- The rod that a player catches in a reflex game. It falls from rest, and its marks show the time of fall.
- Datum: the rod's lower end, end plug included.
- Tube: 20 mm bore. The rod waits on a stop 64 mm above the tube's outlet, and the mark at the outlet is read after the catch.
- Table: 406 mm below the outlet. A missed rod must drop clear, and lands at 3 m/s.
- End plugs, glued: a 2 mm thick head, 18 mm across, on a stem 13.4 mm across and 8 mm long.
- Times to read: 0.15 to 0.25 s at least, in steps of 0.02 s or finer, however the rod is turned.
- Mass with plugs: at most 80 g.
- It must be plain which end goes in first. Two a year.

PVC water pipe, 18 mm outside and 13 mm inside, runs in the tube with 1 mm all round and takes knocks. Rod and plugs together are 400 mm long, so a missed rod clears the outlet by 6 mm. The pipe is sawn to 396 mm and weighs 121.7 mm² × 396 mm × 1.4 g/cm³ = 67 g, which leaves room for plugs.

Both ends are opened to 13.5 mm, 9 mm deep, for the stems and their cement.

Each mark is at gt²/2 − 64 mm: 46 mm up for 0.15 s and 243 mm for 0.25 s. There are 19, from 0.12 to 0.30 s. They are full rings, so they read from any side. Fine ones are 0.25 mm deep; every fifth hundredth is 0.5 mm deep and wider. Four engraved arrows near the top point to the end that goes in first.

The part in build123d (millimetres):

```python
"""Drop rod."""

from build123d import *

SIDES = (-1, 1)
OUTLET = -61
GUIDE_BORE = 6
PIN_D = GUIDE_BORE - 0.08
ROD_D, ROD_BORE = 18, 13
ROD_L = 400  # as long as still drops clear of the outlet over a table
ROD_CAP, ROD_SHANK = 2, 8
ROD_SOCKET = 13.5
GRAVITY = 9810
TICK_TIMES = range(120, 301, 10)  # milliseconds of fall at which a tick passes the outlet
FINE_TICK, BOLD_TICK = (1, 0.25), (2, 0.5)  # diameter and depth of the groove; every fifth is bold
TICKS = [(round(GRAVITY * (ms / 1000) ** 2 / 2 + OUTLET - PIN_D / 2, 1), FINE_TICK if ms % 50 else BOLD_TICK) for ms in TICK_TIMES]  # height on the rod, groove
ARROWS, ARROW_DEPTH = 4, 0.4  # round the rod, pointing to the end that goes in first
ARROW_TIP, ARROW_L, ARROW_BARB = 382, 12, (2, 5)
ARROW_ENDS = [(0, ARROW_TIP + ARROW_L), *[(s * ARROW_BARB[0], ARROW_TIP + ARROW_BARB[1]) for s in SIDES]]
ON_FLOOR = (Align.CENTER, Align.CENTER, Align.MIN)
Y = Vector(0, 1, 0)
Z = Vector(0, 0, 1)


def at(origin, z_dir=Z, x_dir=None):
    """A place whose z, and x if it matters, point the given ways."""
    return Plane(origin=origin, x_dir=x_dir, z_dir=z_dir).location


def arrow():
    """Three strokes of a round cutter from one tip, on the rod's +y side."""
    radius = FINE_TICK[0] / 2
    tip = Vector(0, ROD_D / 2 + radius - ARROW_DEPTH, ARROW_TIP)
    with BuildPart() as strokes:
        for x, z in ARROW_ENDS:
            way = Vector(x, tip.Y, z) - tip
            with Locations(at(tip + way / 2, way, Y)):
                Cylinder(radius, way.length + radius)  # the round ends are drawn square
    return strokes.part


mark = arrow()
with BuildPart() as rod:
    with Locations((0, 0, ROD_CAP)):
        Cylinder(ROD_D / 2, ROD_L - 2 * ROD_CAP, align=ON_FLOOR)
    Hole(ROD_BORE / 2, ROD_L)
    with Locations(at((0, 0, ROD_CAP), -Z), at((0, 0, ROD_L - ROD_CAP), Z)):
        Hole(ROD_SOCKET / 2, ROD_SHANK + 1)
    for z, (groove, depth) in TICKS:  # rings, so that they read however the rod is turned
        with Locations((0, 0, z)):
            Torus((ROD_D + groove) / 2 - depth, groove / 2, mode=Mode.SUBTRACT)
    with PolarLocations(0, ARROWS):
        add(mark, mode=Mode.SUBTRACT)

result = rod.part
```
